A walking aid has a metal bracket at each hip, and this part lies between the bracket's inner face and the wearer's clothes. Measured from the hub's centre, the bracket is flat out to 30 mm, where its arms begin to bend toward the waist; it has a 9.3 mm hole in the middle and three button screw heads, 7.6 mm across and 2.2 mm high, at 15.5 mm radius, standing 85, 205 and 325 degrees anticlockwise from upright as seen from outside. The wearer must not feel the heads, also when leaning on an armrest or sweating, and we need 4,000 a year.

The wearer should feel one soft face and no screw heads. Foam 3 mm thick does this: the heads are 2.2 mm high and sink into holes, which leaves 0.8 mm of foam standing above them. Leaning hard on an armrest may use that up, so it is to be tested. The foam must be closed-cell: open-cell foam soaks up sweat and flattens under a light push.

The three holes are 9 mm across, 0.7 mm clear all round a head, so the pad lies flat even if it is glued on slightly off centre. There is no hole in the middle, so the pad also covers the bracket's 9.3 mm hole.

The outline is a plain disc of 58 mm. Its 29 mm radius ends 1 mm short of where the arms start to bend, so the whole back lies on flat metal and the glue is not peeled by a curve.

Outline and holes are cut in one stroke on a steel-rule die. The pad is glued on after the screws are tight.

The part in build123d (millimetres):

```python
"""Hip pad."""

from math import cos, radians, sin
from build123d import *

LEAN = 35  # degrees that the screws are turned clockwise from upright, seen from outside
BRACKET_SCREW_R = 15.5
HIP_PAD_D, HIP_PAD_T, HIP_PAD_HOLE_D = 58, 3, 9


def polar(radius, angle):
    """A point so many degrees anticlockwise from +y."""
    return -radius * sin(radians(angle)), radius * cos(radians(angle))


BRACKET_SCREWS = [polar(BRACKET_SCREW_R, 120 * k) for k in range(3)]


def in_bracket(holes):
    """The screws' places as they lie in the bracket."""
    return [(Rot(0, 0, -LEAN) * Pos(hole)).position for hole in holes]


with BuildPart() as pad:
    with BuildSketch():
        Circle(HIP_PAD_D / 2)
        with Locations(*in_bracket(BRACKET_SCREWS)):
            Circle(HIP_PAD_HOLE_D / 2, mode=Mode.SUBTRACT)
    extrude(amount=HIP_PAD_T)

result = pad.part
```
